On a drone's arm, a hand-turned locking sleeve slides outward by 12 mm to free the hinge. Something must end that travel, or the sleeve would run off its journal.

Take the journal's outer end face as datum. The journal is 27 mm in diameter, and from its end a 25 mm carbon tube continues outward. The sleeve's 27 mm bore ends in a flat shoulder, which has to stop exactly at the datum. Beyond the shoulder the sleeve opens to 33 mm and surrounds the tube for another 17 mm. A firm hand can push with about 520 N through the sleeve's thread-like tracks. The tube mustn't be drilled. 400 a year.

The tube can't be drilled, so I bond a plain ring to it, hard against the journal's end. That places the stop face at the datum without measuring.

The outside is 30 mm: it covers 1.5 mm of the sleeve's shoulder all round, and clears the 33 mm opening by 1.5 mm. The bore is 25.1 mm, which leaves a glue line of 0.05 mm. A length of 4 mm, less the bore's 0.3 mm chamfer, gives a bond of π x 25 x 3.7 = 291 mm², so 520 N loads the glue with only 1.8 MPa.

I turn it from 6061-T6 tube and part it off, then tumble and anodise it. Small chamfers break the edges at the outer end.

The model, in FreeCAD:

```python
"""Sleeve stop. z runs outward along the arm; the datum, the journal's outer end face, is at z = 90."""

import FreeCAD as App
import Part
from FreeCAD import Vector

TUBE_START = 90
TUBE_D = 25
STOP_OUT = [(30, TUBE_START), (30, TUBE_START + 4, 0.5)]  # keeps the sleeve on its journal
STOP_IN = [(TUBE_D + 0.1, TUBE_START), (TUBE_D + 0.1, TUBE_START + 4, 0.3)]


def contour(outside, inside):
    """The half section (radius, z) of a turned piece, chamfers included: up the outside and down the inside."""
    ring = [*outside, *inside[::-1]]
    corners, out = [Vector(p[0] / 2, 0, p[1]) for p in ring], []
    for k, (p, corner) in enumerate(zip(ring, corners)):
        beside = (corners[k - 1], corners[(k + 1) % len(ring)])
        out += [corner + (other - corner).normalize() * p[2] for other in beside] if len(p) > 2 else [corner]
    return out


def turned(outside, inside):
    """That half section as a face on XZ."""
    points = contour(outside, inside)
    return Part.Face(Part.makePolygon(points + points[:1]))


part = turned(STOP_OUT, STOP_IN).revolve(Vector(0, 0, 0), Vector(0, 0, 1), 360)

result = part
Part.show(result)
```
